Between the elbow of the robot and its hose boom there is a short post to design. It stands on the middle of an aluminium foot plate, 140 by 100 by 8 mm, whose top is the datum. A 10 mm hole through the plate's middle lets the air out of the post during welding. Above it lies the boom, an aluminium square tube of 50 mm with a 2.5 mm wall and outer corners rounded to 5 mm. The boom's underside is 60 mm above the datum on the post's centreline, and it rises forward at 2°.

Boom and hose weigh about 3 kg, with their centre of gravity 0.5 m ahead of the post. Reckon with four times that weight when the robot stops hard. The joint is permanent. Quantity: 300 a year.

Both neighbours are aluminium and the joint is permanent, so I weld, and choose 6063-T6 tube. The boom's own section, 50 by 50 by 2.5 mm, gives the post the same width as the tube it carries, and the shop saws both from one stock length.

One end is cut square for the foot plate. The other is mitred at 2°, so its front and rear walls meet the rising boom without a gap. The two side walls lie under the boom's rounded corners, where a gap opens from 0.7 mm at the wall's inner face to 5 mm at its outer face. The weld has to fill these two grooves along their whole length. On the centreline the post is 60 mm long.

Strength doesn't decide the wall. A hard stop bends the post with 3 × 9.81 × 4 × 0.5 = 59 N m. On a section modulus of 6,800 mm³ that is 9 MPa, low even for metal softened by the weld.

The model, in FreeCAD:

```python
"""Boom post."""

import math
import FreeCAD as App
import Part
from FreeCAD import Vector

BOOM = 50
BOOM_WALL = 2.5
BOOM_RISE = 2
BOOM_POST = 60


def tan(angle):
    return math.tan(math.radians(angle))


def oblong(w, h, radius, bottom, height):
    """An upright bar with rounded corners, centred on the z axis."""
    bar = Part.makeBox(w, h, height, Vector(-w / 2, -h / 2, bottom))
    upright = [e for e in bar.Edges if e.BoundBox.ZLength > height / 2]
    return bar.makeFillet(radius, upright)


def sawn(side, wall, corner, length, start=0, end=0):  # square tube along z, and the mitres at its ends
    height = length + 2 * side
    outer = oblong(side, side, corner, -side, height)
    inner = oblong(side - 2 * wall, side - 2 * wall, corner - wall, -side, height)
    tube = outer.cut(inner)

    # The length between the two mitres, seen from the side
    profile = Part.makePolygon([
        Vector(-side, -side, -side * tan(start)),
        Vector(side, -side, side * tan(start)),
        Vector(side, -side, length + side * tan(end)),
        Vector(-side, -side, length - side * tan(end)),
        Vector(-side, -side, -side * tan(start)),
    ])
    between = Part.Face(profile).extrude(Vector(0, 2 * side, 0))
    return tube.common(between)


result = sawn(BOOM, BOOM_WALL, 5, BOOM_POST, 0, BOOM_RISE)
Part.show(result)
```
